At the flat end of an AA cell in a toy, this contact must press with at least 4 N and carry 1.9 A to a thin lead that is twisted on behind the cradle's end wall. Taking that wall's inner face as datum, the cell ends 6.3 to 7.6 mm in front of it, depending on its make, and two stop ribs in between leave 11.2 mm; the wall, 1.5 mm thick, has a 4.2 mm slot open at the top, with its round seat on the cell's axis, and two cheeks at the wall stand 9.9 mm apart. The contact is pushed in from above by hand, and 100,000 are needed a year.

Cells differ by 1.3 mm in length, so the contact has to be soft and still fit a short space. A conical spring does both. Each turn's radius is 0.8 mm larger than the last, more than the 0.7 mm wire, so the turns nest when pressed.

I coil it from nickel-plated spring steel. Four and a half turns grow from 1.6 to 4.8 mm radius and stand 10.6 mm off the wall when free. The rate is about 1.5 N/mm. The shortest cell squeezes it 3 mm and gets 4.5 N; the longest squeezes it 4.3 mm and gets 6.5 N. At the widest turn that is 8 × 6.5 × 9.6 / (π × 0.7³) = 460 MPa, low for spring wire.

The base turn is 10.3 mm across, so the cheeks squeeze it by 0.4 mm. Behind it a 4.1 mm coiled neck lies in the slot and ends in an open eye for the lead. One wire is both spring and conductor.

The model, in FreeCAD:

```python
"""Spring terminal. Conical spring for the cell's flat end. The wire's centre line in the base turn lies on z = 0, so the wall's inner face is at z = -0.35. z points at the cell and x up; neck and lead eye are at negative z."""

import FreeCAD as App
import Part
from FreeCAD import Vector

WIRE_D = 0.7
NECK_R = 1.7
BASE_R = 4.8
LEAD_EYE = [("turn", 90), ("bend", 90, 1.5, 0), ("feed", 1.5), ("bend", 300, 2.2, 0.9)]
SPRING_PITCH, SPRING_RADII = 2.2, [1.6, 2, 2.4, 2.8, 3.2, 3.6, 4, 4.4, BASE_R]
SPRING_WIRE = [("bend", 180, r, SPRING_PITCH) for r in SPRING_RADII] + [("bend", 90, BASE_R, 0), ("bend", 180, (BASE_R + NECK_R) / 2, 0), ("bend", 1350, NECK_R, 0.8)] + LEAD_EYE
SPRING_START = (SPRING_RADII[0], 0, SPRING_PITCH * len(SPRING_RADII) / 2)
WIRE_HEADING, WIRE_TOWARD = (0, -1, 0), (-1, 0, 0)


def wire_points(start, moves):
    """Centre line of a coiled wire."""
    at, heading, toward = Vector(*start), Vector(*WIRE_HEADING), Vector(*WIRE_TOWARD)
    points = [at]
    for kind, amount, *coil in moves:
        if kind == "turn":
            toward = App.Rotation(heading, amount).multVec(toward)
        elif kind == "feed":
            points += [at + heading * (amount * k / 2) for k in (1, 2)]
        else:
            (radius, pitch), axis, count = coil, heading.cross(toward), round(amount / 30)
            for k in range(1, count + 1):
                a = amount * k / count
                points.append(at + (toward - App.Rotation(axis, a).multVec(toward)) * radius + axis * (pitch * a / 360))
            turn = App.Rotation(axis, amount)
            heading, toward = turn.multVec(heading), turn.multVec(toward)
        at = points[-1]
    return points


start = SPRING_START
moves = SPRING_WIRE

curve = Part.BSplineCurve()
curve.interpolate(wire_points(start, moves))
path = curve.toShape()

section = Part.Circle(path.valueAt(path.FirstParameter), path.tangentAt(path.FirstParameter), WIRE_D / 2)
profile = Part.Wire([section.toShape()])
wire = Part.Wire([path]).makePipeShell([profile], True, True)

result = wire
Part.show(result)
```
